- Carries a robot's upper body on its base.
- Datum: body axis; x across, y to the back, z up from the deck's underside.
- Below: four 14 mm posts with M6 screws at x ±117, y -205 and 95. A 3 mm ceiling sheet hangs at x ±110, y -140 and x ±92, y 100.
- Below at x ±60, y -197: a sensor bracket 164 mm wide, which turns up in front of y -209.
- Above: the body's feet, with 9 mm holes at x ±70, y ±70, bolted from above only. Four 10 mm posts with M4 threads at x ±122, y ±62 carry a cover.
- A cable trunk in a grommet for a 36 mm hole rises at x 0, y 112.
- Load: 50 N m sideways, from a push that almost tips the robot. Sway at head height must stay small.
- Room: x ±175, y -225 to 185.
- 1,000 a year.

Stiffness matters more than strength here, because any tilt of the deck grows on its way to the head. I take 5 mm S235 plate, laser cut and zinc plated. At 3 mm it would be (5/3)³ = 4.6 times softer.

The sideways moment loads each pair of body bolts with 50 / 0.14 = 357 N, and the posts on each side with 50 / 0.234 = 214 N. The front post takes 95/300 of that, 68 N. At the back edge of the front opening, 109 mm from the post, a 71 mm wide strip sees 68 × 109 / (71 × 25 / 6) = 25 MPa.

The plate also takes M4 threads directly for ceiling and bracket. The body's M8 screws go into press nuts, since nobody can hold a nut below.

The front edge steps back to y -207 over x ±86, which clears the bracket's bend. The opening behind it saves about 0.5 kg. A tail to y 140 surrounds the grommet.

The model, in CadQuery:

```python
"""Top deck."""

import cadquery as cq

SIDES = (-1, 1)


def corners(x, y):
    return [(sx * x, sy * y) for sy in SIDES for sx in SIDES]


CLEAR = {2.5: 2.9, 2.9: 3.4, 3: 3.4, 3.5: 3.9, 4: 4.5, 5: 5.5, 6: 6.6, 8: 9}
NUT_HOLE = {3: 4.2, 4: 5.4, 5: 6.4, 8: 10.5}  # for self-clinching nuts and standoffs
THICK = 5
POSTS = [(s * 117, y) for y in (-205, 95) for s in SIDES]
DOME_POSTS = corners(122, 62)
BROW_FEET = [(s * 60, -197) for s in SIDES]
BROW_BEND = (82, -209)
CEILING_SCREWS = [(s * x, y) for x, y in ((110, -140), (92, 100)) for s in SIDES]
TRUNK_Y, TRUNK_D = 112, 36
GUSSET_BOLTS = corners(70, 70)


def rounded(*points):
    """The plate inside corners (x, y, radius)."""
    plate = cq.Workplane("XY").polyline([p[:2] for p in points]).close().extrude(THICK)
    for px, py, radius in points:
        plate = plate.edges(cq.selectors.NearestToPointSelector((px, py, THICK / 2))).fillet(radius)
    return plate


def symmetric(*half):
    """The plate whose right half has these corners."""
    return rounded(*half, *[(-p[0], *p[1:]) for p in reversed(half)])


x, y = BROW_BEND[0] + 4, BROW_BEND[1] + 2
result = (
    symmetric((x, y, 3), (x, -218, 3), (133, -218, 14), (133, -45, 6), (96, -45, 6), (96, 45, 6), (133, 45, 6), (133, 110, 14), (40, 110, 12), (24, 140, 16))
    .cut(symmetric((86, -182, 14), (62, -96, 14)))
    .faces(">Z")
    .workplane(origin=(0, 0, THICK))
    .pushPoints(POSTS)
    .hole(CLEAR[6])
    .pushPoints(DOME_POSTS)
    .hole(CLEAR[4])
    .pushPoints(GUSSET_BOLTS)
    .hole(NUT_HOLE[8])
    .pushPoints(CEILING_SCREWS + BROW_FEET)
    .hole(4)
    .pushPoints([(0, TRUNK_Y)])
    .hole(TRUNK_D)
)
```
